Steering on this sweeper passes from a central crank to each front wheel through a link with a ball joint at either end. You are designing the link's middle; the joints are bought.

Ball centres are 274.2 mm apart with the wheels straight. Each joint is tapped M10, 20 mm deep, and its threaded mouth is 43 mm from the ball's centre. A 5 mm locknut goes against each mouth. Length must be adjustable at assembly to set the wheels parallel.

If a wheel jams against a kerb at full lock, the steering motor's 120 N·m peak acts on a lever of 57 mm, pushing or pulling. The link sits low behind the front axle in spray and road salt. Two per machine, 200 a year.

The worst force is 120 N·m / 57 mm = 2.1 kN. The joints ask for an M10 thread, so a plain 10 mm round rod needs no turning down. At the thread's core, about 52 mm², the stress is 40 MPa.

Pushing is the harder case. Counting only the 8.2 mm core over the full 274 mm, the rod buckles at about 5.5 kN, 2.6 times the load.

The length is 220 mm, which puts 16 mm of thread into each joint and leaves 4 mm of depth for adjustment. Half a turn of a joint changes the length by 0.75 mm. The ends are chamfered 0.8 mm to start the thread.

Stainless 304 suits the salt, and threads that must be reset years later stay free of paint. The rod is cut off and threaded M10 for 30 mm at both ends: 16 mm for the joint, 5 mm for the locknut, 4 mm for adjustment and 5 mm to spare.

CAD program (OpenSCAD, mm):

```openscad
// Tie rod.

$fn = 96;

FRONT_X = 670;
KINGPIN_Y = 290;
STEER_ARM = [90, 15];
CRANK = [75, 16];
SERVO_X = 775;
ROD_END_L = 43;
ROD_END_GRIP = 16;
TIE_ROD_SPAN = norm([SERVO_X + CRANK[0] - FRONT_X - STEER_ARM[0], KINGPIN_Y - STEER_ARM[1] - CRANK[1]]);
TIE_ROD_L = round(TIE_ROD_SPAN - 2 * (ROD_END_L - ROD_END_GRIP));
ROD_R = 5;
CHAMFER = 0.8;

module rod() {
    rotate_extrude()
        polygon([
            [0, -TIE_ROD_L / 2],
            [ROD_R - CHAMFER, -TIE_ROD_L / 2],
            [ROD_R, -TIE_ROD_L / 2 + CHAMFER],
            [ROD_R, TIE_ROD_L / 2 - CHAMFER],
            [ROD_R - CHAMFER, TIE_ROD_L / 2],
            [0, TIE_ROD_L / 2]
        ]);
}

rod();
```
